- Carries one side of a diesel engine, at its flywheel housing, on a soft rubber mount.
- Datum: crankshaft axis, and the housing's rear face.
- The housing has a flat pad 290 mm out from the axis, from 110 mm below it to 190 mm above. Use its four M16 threads: 50 and 100 mm forward of the rear face, 35 mm above and 75 mm below the axis.
- The mount's top lies 385 mm below the axis. Its M16 thread is 370 mm out and 75 mm forward.
- Engine and alternator weigh 3.4 t on six such mounts, so 5.56 kN acts here on average. They are bolted together, so their torque stays between them.
- Two separate 8 mm gussets, 100 mm apart, will stiffen its lowest 272 mm.
- The same piece must fit both sides of the engine: 800 a year.

Pad and mount face different ways and lie far apart in height, so the bracket is an angle: a leg 455 mm high against the pad, and a foot 130 mm long on the mount. It is laser-cut from 12 mm S235 and folded once, with no weld in the corner that carries the load. The gussets then stiffen that corner.

It is 128 mm wide, and all holes lie evenly about its middle, so one piece turned round serves the other side. The five holes are 17.5 mm, for M16.

Above the gussets the leg works alone. The load acts 74 mm from the leg's middle, and two holes leave 93 mm of width at the lower bolts. In bending that gives at most 5560 × 74 / (93 × 12² / 6) = 184 MPa, against a yield of 235. By the same sum 10 mm plate could reach 269 MPa and bend.

The part in OpenSCAD (millimetres):

```openscad
// Engine bracket.

$fn = 96;

BRACKET_T = 12;
BEND = 20;  // inside radius
CLEAR = 17.5;  // M16
MOUNT_H = 45;
MEMBER_X = 2085;  // flywheel member
MEMBER_Z = [880, 1000];
MOUNT_Y = 370;
CRANK_X = 2010;
CRANK_Z = 1430;
HOUSING_R = 290;
BRACKET_X = [10, 138];
BRACKET_SPOTS = [for (x = [50, 100], z = [-75, 35]) [x, z]];
BRACKET_TOP = 70;
FOOT_Z = MEMBER_Z[1] + MOUNT_H - CRANK_Z;
FOOT_END = MOUNT_Y + 50;
BRACKET_MIDDLE = MEMBER_X - CRANK_X;
BRACKET_W = BRACKET_X[1] - BRACKET_X[0];
eps = 0.01;

function arc(middle, radius, from, to, steps = 24) =
    [for (i = [0 : steps])
        let (a = from + (to - from) * i / steps)
        middle + radius * [cos(a), sin(a)]];

// The folded strip's section, in (y, z).
module fold() {
    middle = [HOUSING_R, FOOT_Z] + (BEND + BRACKET_T) * [1, 1];
    polygon(concat(
        [[HOUSING_R, BRACKET_TOP]],
        arc(middle, BEND + BRACKET_T, 180, 270),
        [[FOOT_END, FOOT_Z], [FOOT_END, FOOT_Z + BRACKET_T]],
        arc(middle, BEND, 270, 180),
        [[HOUSING_R + BRACKET_T, BRACKET_TOP]]
    ));
}

// A hole from its seat down.
module drill(diameter, depth) {
    translate([0, 0, -depth - eps])
        cylinder(d = diameter, h = depth + 2 * eps);
}

module bracket() {
    difference() {
        translate([BRACKET_MIDDLE - BRACKET_W / 2, 0, 0])
            rotate([90, 0, 90])
                linear_extrude(BRACKET_W)
                    fold();

        for (spot = BRACKET_SPOTS)
            translate([spot[0], HOUSING_R + BRACKET_T, spot[1]])
                rotate([-90, 0, 0])
                    drill(CLEAR, BRACKET_T);

        translate([BRACKET_MIDDLE, MOUNT_Y, FOOT_Z + BRACKET_T])
            drill(CLEAR, BRACKET_T);
    }
}

bracket();
```
